A test socket needs a floating plate that centres a chip and shelters the contact tips until the lid presses it down. Positions in mm from the board face under the chip's middle, plate pressed down.
- Chip: 6.0 square, seat at z 7.4, loaded by tweezers.
- Tips: 11 a side at 0.4 pitch, 0.12 thick, 0.24 long, centred 2.85 out, wiping 0.07 inward. A 2.0 plunger stands in the middle. Contact beams lie below z 6.1 out to 4.5, climb at 45° to 6.85 at 5.25, then stay below 7.0.
- Travel: 0.6 upwards, captive.
- Base well: 19.8 square, corners cut 4. Stops at z 7.2, at (±5.3, ±5.7), house springs 2.1 across.
- Guide posts: 1.4 diameter at (3.6, ±8). The plate may tilt slightly as the lid closes.
- Openings for retention: x ±8.1 to ±9.85, 2.5 wide, at y ±4.3, with inner shoulders facing down at z 1.7.
- 150 °C, 20,000 a year.

The chip is located by its edges, so the pocket is 6.1 mm square. Its lowest 0.4 mm is straight, and above that the walls flare at 30° to catch a chip dropped off centre. Reliefs on all four sides admit tweezers.

Each tip runs in a 0.2 mm slot with a funnel below. The guide holes leave only 0.025 mm a side on the posts, less than the tips' 0.04 mm, so side loads go to the posts. One hole is round and the other is a slot, which forgives spacing errors. Both open out above a 0.6 mm land to let the plate tilt.

Four legs reach down to hooks that meet the shoulders after 0.6 mm of lift. Snapping in bends each 1.05 mm leg by 0.32 mm over about 6 mm, roughly 1.4 % strain, once.

PEI takes the heat and moulds the fine slots. A window in the plate above each hook lets the tool form it without slides.

The part in CadQuery (millimetres):

```python
"""Nest. The floating guide plate"""

from math import radians, tan
import cadquery as cq

DRAFT = 0.6
PLAY = 0.1  # the least gap a side between mouldings that move on each other, except at the guide posts
CHIP = 6
PITCH = 0.4
PER_SIDE = 11
WELL = 19.8
WELL_CORNER = 4
FLOOR = 3.2
BOSS_AT = (5.3, 5.7)
SHOULDER = 1.7
GUIDES = [(3.6, 8), (3.6, -8)]  # both on one side, so that the nest fits one way only
GUIDE_D = 1.4
GUIDE_PLAY = 0.025
PLUNGER_D = 2
NEST_SIZE, NEST_UNDER, NEST_TOP, SEAT, SEAT_T, NEST_LIFT = WELL - 4 * PLAY, 7.2, 8.7, 7.4, 1.1, 0.6
POCKET, POCKET_WALL, TIP_SLOT_W, TIP_SLOT_L = CHIP + 0.1, 0.4, 0.2, 0.52
FUNNEL_H, FUNNEL_ANGLE, GUIDE_LAND = 0.25, 15, 0.6
LEG_X, LEG_Y, LEG_W, LEG_ROOT_W, LEG_T, LEG_BARB, LEG_LEAN = 8.2, 4.3, 2, 2.7, 1.05, 0.42, 0.06
HOOK_WINDOW, TWEEZER_RELIEF, LEAD_IN, PIN_ONE_AT = (1, LEG_ROOT_W), (8.4, 1.6), 30, (-3.2, -5)
SPRING_SEAT = 0.4
COILS = {
    "Nest spring": dict(wire=0.2, outer=2.1, active_coils=8, free_length=5.6, fitted_length=NEST_UNDER + SPRING_SEAT - FLOOR),
}


def two(x, y=0):
    return [(x, y), (-x, y)]


def four(x, y):
    return two(x, y) + two(x, -y)


def drafted(size, places, z0, z1, taper=DRAFT, corner=0):
    """Pockets or bosses that narrow from z0 to z1; size is a diameter or (x, y)."""
    outline = cq.Sketch().push(places)
    outline = outline.rect(*size) if isinstance(size, tuple) else outline.circle(size / 2)
    if corner:
        outline = outline.reset().vertices().chamfer(corner)
    return cq.Workplane(origin=(0, 0, z0)).placeSketch(outline.reset()).extrude(z1 - z0, taper=taper)


def funnels(size, places, z, way):
    """Lead-ins at height z to slots that run up (1) or down (-1) from there."""
    flare = 2 * FUNNEL_H * tan(radians(FUNNEL_ANGLE))
    return drafted((size[0] + flare, size[1] + flare), places, z, z + way * FUNNEL_H, taper=FUNNEL_ANGLE)


def seat_d(spring):
    return COILS[spring]["outer"] + 0.3


def slits(r0, r1, width):
    """Size and places of a slit from r0 to r1 at every contact."""
    return (r1 - r0, width), [site * cq.Location(((r0 + r1) / 2, 0, 0)) for site in SITES]


MIDDLE = [(0, 0)]
ROWS = [cq.Location((0, 0, 0), (0, 0, 1), 90 * side) for side in range(4)]
SITES = [row * cq.Location((0, (i - PER_SIDE // 2) * PITCH, 0)) for row in ROWS for i in range(PER_SIDE)]

hook = SHOULDER - NEST_LIFT

# Four hooked legs
leg = (
    cq.Workplane(origin=(LEG_X + LEG_T / 2, LEG_Y, hook))
    .rect(LEG_T, LEG_W)
    .workplane(offset=NEST_UNDER - hook)
    .center(LEG_LEAN, 0)
    .rect(LEG_T, LEG_ROOT_W)
    .loft()
)
barb = (
    cq.Workplane("XZ", origin=(0, LEG_Y, 0))
    .polyline([
        (LEG_X + LEG_T, hook),
        (LEG_X - LEG_BARB, hook),
        (LEG_X - LEG_BARB, hook - 0.15),
        (LEG_X, hook - 0.8),
        (LEG_X + LEG_T, hook - 0.8),
    ])
    .close()
    .extrude(LEG_W / 2, both=True)
)
nest = leg.union(barb).mirror("XZ", union=True).mirror("YZ", union=True)

# Plate, with a window over each hook and a seat for each spring
nest = (
    nest.union(drafted((NEST_SIZE, NEST_SIZE), MIDDLE, NEST_UNDER, NEST_TOP, corner=WELL_CORNER))
    .union(drafted((CHIP + 3.4, CHIP + 3.4), MIDDLE, NEST_UNDER, SEAT - SEAT_T, taper=20, corner=1.8))
    .cut(drafted(HOOK_WINDOW, four(LEG_X + LEG_LEAN - HOOK_WINDOW[0] / 2, LEG_Y), NEST_UNDER, NEST_TOP, taper=0))
    .cut(drafted(seat_d("Nest spring"), four(*BOSS_AT), NEST_UNDER, NEST_UNDER + SPRING_SEAT))
)

# Pocket for the MO-220 body, with lead-in, tweezer reliefs and a dimple at pin 1
mouth = POCKET + 2 * tan(radians(LEAD_IN)) * (NEST_TOP - SEAT - POCKET_WALL)
nest = (
    nest.cut(drafted((POCKET, POCKET), MIDDLE, NEST_TOP, SEAT, taper=0))
    .cut(drafted((mouth, mouth), MIDDLE, NEST_TOP, SEAT + POCKET_WALL, taper=LEAD_IN))
)
for size in (TWEEZER_RELIEF, TWEEZER_RELIEF[::-1]):
    nest = nest.cut(drafted(size, MIDDLE, NEST_TOP, SEAT + POCKET_WALL - 0.1, taper=10))
nest = nest.cut(drafted(1, [PIN_ONE_AT], NEST_TOP, NEST_TOP - 0.3))

# A slot guides each contact's tip, and a funnel leads it in from below
slots = slits(POCKET / 2 - TIP_SLOT_L, POCKET / 2, TIP_SLOT_W)
nest = (
    nest.cut(drafted(*slots, SEAT - SEAT_T, SEAT, taper=0))
    .cut(funnels(*slots, SEAT - SEAT_T, 1))
    .cut(drafted(PLUNGER_D + 4 * PLAY, MIDDLE, SEAT - SEAT_T, SEAT, taper=0))
)

# A hole and a slot for the guide posts, closer than the tips' slots, and opened out above so that the plate may tilt
for place, slack in zip(GUIDES, (0, 3 * PLAY)):
    for z, d in ((NEST_UNDER, GUIDE_D + 2 * GUIDE_PLAY), (NEST_UNDER + GUIDE_LAND, GUIDE_D + 3 * PLAY)):
        hole = cq.Workplane(origin=(*place, z))
        hole = hole.slot2D(d + slack, d, 90) if slack else hole.circle(d / 2)
        nest = nest.cut(hole.extrude(NEST_TOP - z))

result = nest
```
